Please design the piece that closes the front end of a tool changer's beam and gives the slide unit something to bolt to. The beam is a steel tube, 90 mm square outside, with 5 mm walls and 7.5 mm corners. In front comes an 11.5 mm end plate. Measured from the tube's centre, it has countersunk holes for M8 screws at ±28 mm both ways, and two 6 mm dowels pressed in at ±32 mm on the horizontal centre line. The dowels reach 8 mm behind the end plate.

At worst, with half of the tools loaded, all on one side, the slide puts about 105 N m of bending or 90 N m of twist on this joint. Nobody can reach inside the tube once it is closed. The position of the holes relative to the tube's top and side sets how the slide lies. We need 300 a year.

The inside of the tube is out of reach, so the screws need threads in the cap itself. I laser-cut it from 8 mm S235 and weld it over the tube's end. At 100 mm square it stands 5 mm proud all round, which gives a fillet weld a ledge to sit on.

Four M8 threads go through at ±28 mm. Bending of 105 N m over 56 mm is 1.9 kN, shared by two screws, which 8 mm of steel thread carries easily. The dowels are pressed into the end plate, so here they get 6.1 mm holes that they can slide into.

Welding moves the cap, so no hole is cut by the laser. All six are drilled afterwards in a jig that rests on the beam's top and side. The corners repeat the tube's 7.5 mm radius.

CAD program (FreeCAD, mm):

```python
"""Beam cap. Welded over the beam's front end. The origin is the middle of its front face"""

import FreeCAD as App
import Part
from FreeCAD import Vector

RIM_Z = 95
SLIDE_Z = RIM_Z + 207
DOWEL_D = 6
DOWEL_PLAY = 0.1
CHANNEL_DOWELS = [(54, -30), (118, -30)]
BEAM = 90
BEAM_R = 7.5
BEAM_X = 86
BEAM_Z = RIM_Z + 132
CAP, CAP_T, CAP_SQUARE = 100, 8, 56
CAP_SCREWS = [(u * CAP_SQUARE / 2, v * CAP_SQUARE / 2) for u in (-1, 1) for v in (-1, 1)]
BEAM_AXIS_Z = BEAM_Z + BEAM / 2
CAP_DOWELS = [(x - BEAM_X, SLIDE_Z + z - BEAM_AXIS_Z) for x, z in CHANNEL_DOWELS]

cap = Part.makeBox(CAP, CAP, CAP_T, Vector(-CAP / 2, -CAP / 2, -CAP_T))
corners = [e for e in cap.Edges if e.BoundBox.ZLength > CAP_T / 2]
cap = cap.makeFillet(BEAM_R, corners)

holes = [Part.makeCylinder(8 / 2, CAP_T + 2, Vector(x, y, -CAP_T - 1)) for x, y in CAP_SCREWS]
holes += [
    Part.makeCylinder((DOWEL_D + DOWEL_PLAY) / 2, CAP_T + 2, Vector(x, y, -CAP_T - 1))
    for x, y in CAP_DOWELS
]
cap = cap.cut(holes)

result = cap
Part.show(result)
```
